At each end of a bench-top machine the base frame and the open end of its front moulding need a cover, 300 a year in all. Heights count from the bench, and distances forward from the front of the upright behind it, where another cover begins. The moulding's front face lies 520 mm forward and rises from 22 to 79 mm, then slopes back 16 mm to the deck's surface at 100 mm. The frame's flat side offers M4 threads at 50 and 430 mm forward, 62 mm high. Hands and cleaning cloths pass over it daily. If it is of metal, its screws must earth it to the frame, so their heads need bare seats.

The cover only has to close an outline and look tidy, so a flat plate is enough. It is laser-cut from 2 mm aluminium 5052, which does not rust where a cloth wears the paint, and powder coated. A circle of 9 mm round each screw hole is masked on both faces, so that the screw's head, 7.6 mm wide, sits on bare metal at either end of the machine.

Its outline follows the moulding's front and slope, with corners of 3 mm radius. It stops 0.5 mm short of the upright's front, so that paint and tolerance do not make it ride on the next cover. Two 4.5 mm holes take the M4 screws.

The plate has no bend, countersink or marked face, and its edges are broken by 0.3 mm on both sides. So the same piece fits the left and the right end, and there is one drawing and one stock item.

The model, in build123d:

```python
"""Skirt. z counts from the bench. y runs to the back, and the upright's front lies at y = 130; x runs through the thickness."""

from functools import cache
from build123d import *

RIGHT = (1, 0, 0)
CUT = Mode.SUBTRACT
CLEAR = {2: 2.4, 2.5: 2.9, 3: 3.4, 4: 4.5, 5: 5.5, 8: 9}
EDGE_BREAK = 0.3  # brushed onto the cut edges of the large outer sheets
FRONT = -390
DECK_Z = 100
FASCIA_Z, FASCIA_KNEE, FASCIA_CROWN = 22, 79, -374
SKIRT_T = 2
SKIRT_SCREWS = [(-300, 62), (80, 62)]
POST_FRONT = 130


def plane(way, level):
    """A sketch plane across that way: its points are (y, z), (x, z) or (x, y)."""
    return Plane.YZ.offset(level) if way[0] else Plane.XZ.offset(-level) if way[1] else Plane.XY.offset(level)


def on(way, level, points):
    """Places at points of that plane, whose z looks the way given."""
    flat = plane(way, level)
    return [Plane(flat.from_local_coords(p), flat.x_dir, way).location for p in points]


def prism(way, span, points, mode=Mode.ADD, radius=0):
    """A polygon extruded between two levels."""
    with BuildSketch(plane(way, min(span))) as sketch:
        Polygon(*points, align=None)
        if radius:
            fillet(sketch.vertices(), radius)
    extrude(sketch.sketch, abs(span[1] - span[0]), dir=[abs(v) for v in way], mode=mode)


def holes(places, d, depth):
    with Locations(*places):
        Cylinder(d / 2, depth, align=(Align.CENTER, Align.CENTER, Align.MAX), mode=CUT)


def break_edges(sheet, t):
    """Along a sheet's outline and windows, on both faces. The cut faces are those no wider than the sheet is thick."""
    faces = sheet.faces()
    cut = faces.filter_by(lambda face: 2 * face.area < t * face.outer_wire().length)
    skin = set((faces - cut).edges())
    chamfer([edge for edge in cut.edges() if edge in skin], EDGE_BREAK)


@cache
def make_skirt(brushed=True):
    with BuildPart() as skirt:
        end = POST_FRONT - 0.5
        prism(RIGHT, (0, SKIRT_T), [(FRONT, FASCIA_Z), (end, FASCIA_Z), (end, DECK_Z), (FASCIA_CROWN, DECK_Z), (FRONT, FASCIA_KNEE)], radius=3)
        if brushed:
            break_edges(skirt, SKIRT_T)
        holes(on(RIGHT, SKIRT_T, SKIRT_SCREWS), CLEAR[4], SKIRT_T)
    return skirt.part


result = make_skirt()
```
